- Lower edge of the side guard round a mower's edge cutter. It keeps shoes from reaching the blades from the side and from below.
- Datum: the cutter's axis at lawn level; x outward, which is to the mower's right, y rear, z up, in mm.
- The guard above ends in a flat foot at z 47, with its outer face bowed out to x 85. It can take screws at (71, −65), (71, −6) and (67, 52).
- The blades turn at z 50 with a tip radius of 60. Their screw heads hang down to z 47.3, out to a radius of 40.5.
- At least 35 mm must stay free above the lawn.
- A kerb may press up on it with 40 N, a quarter of the mower's weight. It must not touch the cutter then.
- It must come off from below without removing the guard.
- Grit, wet grass, scraping along walls. 60,000 a year.

The strip scrapes over kerbs, so it is a separate PC-ABS moulding that can be replaced on its own. Along an upright wall the guard's foot rubs first, as it stands 0.9 mm farther out.

Its upper part lies flat against the guard's foot and follows the bowed outer face. Three 3.5 mm screws hold it. Their heads are partly sunk in pockets and end higher than the shelf's underside.

From there a shelf, 3 mm thick, reaches in under the blades as far as x 30. It covers the outer half of the blades' reach and leaves the rest open to the grass. Its top is at z 43.5, 3.8 mm under the screw heads, and its underside at z 40.5.

A 40 N push at the shelf's inner edge, over 100 mm of its length and 31 mm from the strip, bends it by about 0.8 mm, so it stays clear of the cutter. The thick part is hollowed from below to even out the walls.

The model, in build123d:

```python
"""Guard strip.

x and y count from the mower's middle, x to its left and so inward here; the cutter's axis stands at (-164, 5). z counts from the lawn.
"""

import math
from build123d import *

DRAFT = 1
FINE = 0.6  # draft of ribs, bosses and bores
STRIP_SCREWS = [(-235, -60), (-235, -1), (-231, 57)]
EDGE_GUARD = (47, 108, 18)  # foot, top and lean
SHELF_PLAN = [(-230, -71, 1), (-194, -74, 5), (-194, 50, 10), (-182, 70, 2), (-183, 87, 2), (-202, 87, 2), (-212, 62, 1), (-230.5, 38, 1)]
SHELF_Z = (40.5, 43.5)  # 3.8 under the heads of the edge blades' screws
CUT = Mode.SUBTRACT


def tan(degrees):
    return math.tan(math.radians(degrees))


def outline(points, z=0, inset=0, shrink=None):
    """A closed wire through (x, y, corner radius), moved inward by inset (one for all edges, or one each); shrink comes off the radii."""
    count, spots = len(points), [Vector(p[0], p[1], z) for p in points]
    insets = inset if isinstance(inset, list) else [inset] * count
    shrink = min(insets) if shrink is None else shrink
    turn = math.copysign(1, sum(a.cross(b).Z for a, b in zip(spots, spots[1:] + spots[:1])))
    ways = [(b - a).normalized() for a, b in zip(spots, spots[1:] + spots[:1])]
    corners = []
    for k in range(count):
        a, b = ways[k - 1], ways[k]
        sine = a.cross(b).Z
        corner = spots[k] + (a * -insets[k] + b * insets[k - 1]) * (turn / sine)
        r = points[k][2] if len(points[k]) > 2 else 0
        r = r and max(r - shrink * math.copysign(1, sine * turn), 0.3)
        half = math.radians(a.get_angle(b)) / 2
        corners.append((corner - a * (r * math.tan(half)), corner + (b - a).normalized() * (r / math.cos(half) - r), corner + b * (r * math.tan(half)), r))
    edges = []
    for here, there in zip(corners, corners[1:] + corners[:1]):
        edges += [Edge.make_three_point_arc(*here[:3])] if here[3] else []
        edges.append(Edge.make_line(here[2], there[0]))
    return Wire(edges)


def sketch(points, z=0, inset=0, on=Plane.XY):
    return on * Face(outline(points, z, inset))


def section(points):
    """A sketch (r, z, corner radius) to revolve about z."""
    return sketch(points, on=Plane.XZ)


def turned(points, at=(0, 0), on=Plane.XY):
    return on * (Pos(*tuple(at)[:2]) * Solid.revolve(section(points), 360, Axis.Z))


def blend(wires, on=Plane.XY):
    return on * Solid.make_loft(wires, ruled=True)


def taper(points, z0, z1, draft=DRAFT, inset=0, on=Plane.XY, at=None):
    """A drafted extrusion that narrows from z0 toward z1; the outline holds at z0, or at the height given."""
    lean = tan(draft) * math.copysign(1, z1 - z0)
    insets = inset if isinstance(inset, list) else [inset] * len(points)
    return blend([outline(points, z, [i + lean * (z - (z0 if at is None else at)) for i in insets]) for z in (z0, z1)], on)


def peg(at, d, z0, z1, draft=FINE, on=Plane.XY):
    """A round post or hole, d across at z0, that narrows toward z1."""
    return turned([(0, z0), (d / 2, z0), (d / 2 - abs(z1 - z0) * tan(draft), z1), (0, z1)], at, on)


def hole(at, d, z0, z1, on=Plane.XY):
    return peg(at, d, z0, z1, 0, on)


def one(shape):
    return max(Compound(shape).solids() if isinstance(shape, list) else shape.solids(), key=lambda s: s.volume)


foot = EDGE_GUARD[0]
step = [(-245, -80, 2), (-225, -71, 2), (-227, 30, 40), (-207, 64, 2), (-244.8, 73, 2), (-249.2, -4, 700)]
with BuildPart() as strip:
    add([taper(step, foot, foot - 4, 10), taper(SHELF_PLAN, *reversed(SHELF_Z))])
    add(one(taper(SHELF_PLAN, foot, SHELF_Z[0], at=SHELF_Z[1]) & taper(step, SHELF_Z[0], foot, FINE, at=foot)))
    add(taper(step, SHELF_Z[0], foot - 4, 3, 2.6), mode=CUT)
    add([hole(at, 3.9, foot - 4, foot) for at in STRIP_SCREWS] + [peg(at, 7.6, foot - 5, foot - 2) for at in STRIP_SCREWS], mode=CUT)

result = strip.part
```
